In an underwater thruster, a motor turns a ring of magnets round a fixed sealing wall, and so drives the propeller beyond it. This part joins motor and ring. Datum: the end of the motor shaft, plus toward the propeller.

- Shaft: 8 mm, with an M4 thread in its end and a 3 mm cross pin, 12 long, at -8.5.
- Motor mount: face at -12; screw heads on it reach -9 and leave a circle of 20 mm free.
- Magnet ring: 33 outside, 28 inside, 20 long, eight poles, from +12 to +32, glued in.
- Sealing wall: closed end at +7, 26.4 across, widening to a flange at +34.
- Surrounding aluminium tube: bore 41. Magnetic flux that reaches it would brake the motor.
- Torque: 0.47 N m at peak, and up to 1.5 N m before the magnets slip.
- It must come off the shaft again, though the motor can't be held from behind.
- Dry air, 2,600 rpm; ten a year.

The flux requirement picks the material. Aluminium or 316 round the magnets would let their field through to the tube. Ferritic 430 stainless carries it, so the cup's wall doubles as the ring's yoke. At 39 outside it runs 1 mm clear of the tube and leaves 2.9 mm of wall.

The magnets push home on a 1 mm shoulder in a 33.16 seat, with room for glue. A 16 mm hub fits the shaft closely. A slot 3.2 wide across its end drops over the pin and takes the torque: at the slip limit, 1.5 N m on a mean radius of 5 mm is 150 N a side. An M4 screw through the 3 mm floor only holds the cup on.

Two 4 mm holes in the floor take a pin spanner, which holds the cup while that screw is turned. It is turned from bar with the magnet seat first; slot and holes follow on the mill and in a jig.

The part in build123d (millimetres):

```python
"""Drive cup. z runs toward the propeller; the motor shaft ends at z = 30."""

import math
from build123d import *

CLEAR = {3: 3.4, 4: 4.5, 5: 5.5}
FIT, CLOSE = 0.08, 0.03  # play: a side round the glued magnet ring, and across the diameter of the shaft's bore
SHAFT_R = 4
CUP_R, CUP_HUB, CUP_SLOT, CUP_FLOOR, CUP_END = 19.5, 19, (3.2, 4.3, 0.8), (30, 33), 62.5  # the slot's width, depth and lead-in
SPANNER_D, SPANNER_R = 4, 11  # a pin spanner holds the cup by two holes while its screw is turned
MAGNET_Z = 42
OUTER_MAGNET = (14, 16.5)
MAGNET_SHOULDER = 1  # the outer ring is pushed home on a shoulder in the cup
DOWN = (Align.CENTER, Align.CENTER, Align.MAX)


def polar(r, angle):
    return r * math.cos(math.radians(angle)), r * math.sin(math.radians(angle))


def facing(point, way):
    """The place of a hole or screw whose mouth looks that way."""
    return Location(Plane(origin=point, z_dir=way))


def on_circle(r, z, count, start=0, way=1):
    return [facing((*polar(r, start + 360 * k / count), z), (0, 0, way)) for k in range(count)]


def bored(d, depth):
    Cylinder(d / 2, depth, align=DOWN, mode=Mode.SUBTRACT)


def half_section(*corners):
    """The half section (r, z) of a round piece; a third number chamfers that corner, or rounds it if negative."""
    with BuildSketch(Plane.XZ) as sketch:
        Polygon(*[c[:2] for c in corners], align=None)
        for r, z, *size in corners:
            if size:
                corner = sketch.vertices().sort_by_distance((r, z, 0))[0]
                chamfer(corner, size[0]) if size[0] > 0 else fillet(corner, -size[0])
    return sketch.sketch


SPANNER_HOLES = on_circle(SPANNER_R, CUP_FLOOR[0], 2, 90, way=-1)

seat, shoulder, bore = OUTER_MAGNET[1] + FIT, OUTER_MAGNET[1] - MAGNET_SHOULDER, SHAFT_R + CLOSE / 2
with BuildPart() as cup:
    revolve(half_section((bore, CUP_HUB, 0.4), (8, CUP_HUB, 0.5), (8, CUP_FLOOR[0]), (CUP_R, CUP_FLOOR[0], 0.5), (CUP_R, CUP_END, 0.3), (seat, CUP_END, 0.4), (seat, MAGNET_Z),
                         (shoulder, MAGNET_Z), (shoulder, CUP_FLOOR[1]), (CLEAR[4] / 2, CUP_FLOOR[1]), (CLEAR[4] / 2, CUP_FLOOR[0]), (bore, CUP_FLOOR[0])))
    half, depth, lead = CUP_SLOT[0] / 2, *CUP_SLOT[1:]
    with BuildSketch(Plane.YZ), Locations((0, CUP_HUB)):
        Polygon((-half - lead, 0), (half + lead, 0), (half, lead), (half, depth), (-half, depth), (-half, lead), align=None)
    extrude(amount=CUP_R, both=True, mode=Mode.SUBTRACT)
    with Locations(*SPANNER_HOLES):
        bored(SPANNER_D, CUP_FLOOR[1] - CUP_FLOOR[0])

result = cup.part
```
